This cover closes the lower rear right corner of an indoor transport robot, and a safety scanner looks out just above it, through a slot that begins 170 mm above the floor; 120 a year. With x rearward and y to the right from the vehicle's centre, the outline to follow runs from y 490 at x 305 out to y 539 at x 370, turns a corner of radius 130 and meets the rear at x 707.5, with the neighbouring panels ending at x 291 and y 244. It rests on a shelf 145.2 above the floor with M5 threads at (672, 290) and (500, 504) and on a 20 mm M5 spacer on that shelf at (394, 504), whose threaded top is 165.2 above the floor, overlaps a kick strip that stands 10 inside the outline and ends at 100, and carries a corner light 19 high from y 246 round to x 416 that must stay out of the slot.

The corner curves in two directions and the light needs a ledge, so bent sheet is out. At 120 a year an injection tool doesn't pay either. I vacuum-form it from black ABS, with walls of 4.76 mm leaning in 3 degrees so that it leaves the mould, and then trim and drill it.

The wall starts 88 mm above the floor and overlaps the kick strip by 12. Its top turns inward as a flange that reaches x 640 and y 460, wide enough for the three screws. Along the side this flange is 170 high. Between x 407 and 447 it ramps down to 150, which leaves the 19 mm light just under the slot.

The flange's underside is then at 145.2 in the corner and 165.2 at the side, and rests flat on shelf and spacer. The screw holes are 5.5 mm, which gives a formed part some room to line up with its neighbours. The top edge is rounded to 8 mm.

The model, in CadQuery:

```python
"""Lower rear right cover. Here x is forward, y left and z up from the floor under the vehicle's centre, so the brief's x and y both change sign."""

import math
import cadquery as cq

T5 = 4.76
CLEAR = {3: 3.4, 4: 4.5, 5: 5.5, 6: 6.6, 8: 9, 10: 11, 12: 13.5}  # clearance holes; a hole at a thread's own size is tapped
SIDES = (1, -1)  # left, right
ENDS = (1, -1)  # front, rear
CORNERS = [(end, side) for end in ENDS for side in SIDES]
LENGTH, WIDTH, HEIGHT = 1415, 1078, 302
XE, YE = LENGTH / 2, WIDTH / 2
CORNER_R = 130
WAIST_Y, WAIST_RUN = 490, 65
WAIST_X = {1: 225, -1: 305}  # how far the waist reaches to the front and to the rear
SHOULDER_R, HOLLOW_R = 45, 30
SEAM, SEAM_Y = 1, 245
SEAM_X = {end: WAIST_X[end] - 13 for end in ENDS}
DRAFT = 3  # the covers lean in
LEAN = math.tan(math.radians(DRAFT))
LOWER_Z, SLOT_Z, LOWER_R = 88, 170, 8
LIGHT_Z, RAMP_X, RAMP_RUN, RAMP_R = 150, 407, 40, 20
LOWER_EDGE = (640, 460)
TRIM_R = 10
SHELF_X = 672
SHELF_Y = 504
LOWER_SCREWS, LOWER_POST = [(SHELF_X, 290), (500, SHELF_Y)], (394, SHELF_Y)


def drill(places, z, d, depth=8):
    """Tools for holes that go depth each way from the face on which they are placed."""
    return cq.Workplane(origin=(0, 0, z)).pushPoints(places).circle(d / 2).extrude(depth, both=True)


def round_off(sketch, point, radius):
    corner = cq.selectors.NearestToPointSelector((*point, 0))
    sketch.reset().vertices(corner).fillet(radius).reset()


def flank(end, inset):
    """The plan's corners on the left side, from the waist out to one end."""
    shift = inset * math.tan(math.atan2(YE - WAIST_Y, WAIST_RUN) / 2)
    return [(end * (WAIST_X[end] + shift), WAIST_Y - inset), (end * (WAIST_X[end] + WAIST_RUN + shift), YE - inset), (end * (XE - inset), YE - inset)]


def plan(inset):
    left = flank(1, inset)[::-1] + flank(-1, inset)
    outline = cq.Sketch().polygon([*left, *[(x, -y) for x, y in left[::-1]], left[0]])
    for end, side in CORNERS:
        for (x, y), r in zip(flank(end, inset), (HOLLOW_R + inset, SHOULDER_R - inset, CORNER_R - inset)):
            round_off(outline, (x, side * y), r)
    return outline


def ramps(inset):
    """Seen from the side, all that lies above the lower covers: they step down under the corner lights."""
    shift = inset * math.tan(math.atan2(SLOT_Z - LIGHT_Z, RAMP_RUN) / 2)
    crest, foot = (RAMP_X - shift, SLOT_Z - inset), (RAMP_X + RAMP_RUN - shift, LIGHT_Z - inset)
    front = [crest, foot, (LENGTH, foot[1]), (LENGTH, HEIGHT)]
    air = cq.Sketch().polygon([*front, *[(-x, z) for x, z in front[::-1]], front[0]])
    for end in ENDS:
        round_off(air, (end * crest[0], crest[1]), RAMP_R - inset)
        round_off(air, (end * foot[0], foot[1]), RAMP_R + inset)
    return air


def lower_skin(inset=0, below=0):
    air = cq.Workplane("XZ").placeSketch(ramps(inset)).extrude(WIDTH, both=True)

    def on_rim(edge):
        """True for the outer edges of the top, not for the creases across it."""
        box = edge.BoundingBox()
        return box.zmin > LIGHT_Z - inset - 1 and (box.xlen > 1 or abs(edge.Center().x) > SHELF_X)

    return (
        cq.Workplane(origin=(0, 0, LOWER_Z - below))
        .placeSketch(plan(inset - below * LEAN))
        .extrude(SLOT_Z + 5 - LOWER_Z + below, taper=DRAFT)
        .cut(air)
        .edges()
        .filter(on_rim)
        .fillet(LOWER_R - inset)
    )


end = -1
side = -1

quarter = (
    cq.Workplane()
    .box(LENGTH, WIDTH, 2 * HEIGHT)
    .translate((end * (SEAM_X[end] + LENGTH / 2), side * (SEAM_Y + SEAM + WIDTH / 2), HEIGHT))
)
trim = (
    cq.Workplane()
    .box(2 * LOWER_EDGE[0], 2 * LOWER_EDGE[1], HEIGHT, centered=(True, True, False))
    .edges("|Z")
    .fillet(TRIM_R)
    .translate((0, 0, LOWER_Z))
)

cover = (
    lower_skin()
    .intersect(quarter)
    .cut(lower_skin(T5, 10))
    .cut(trim)
    .cut(drill([(end * x, side * y) for x, y in LOWER_SCREWS], LIGHT_Z, CLEAR[5]))
    .cut(drill([(end * LOWER_POST[0], side * LOWER_POST[1])], SLOT_Z, CLEAR[5]))
)

result = cover
```
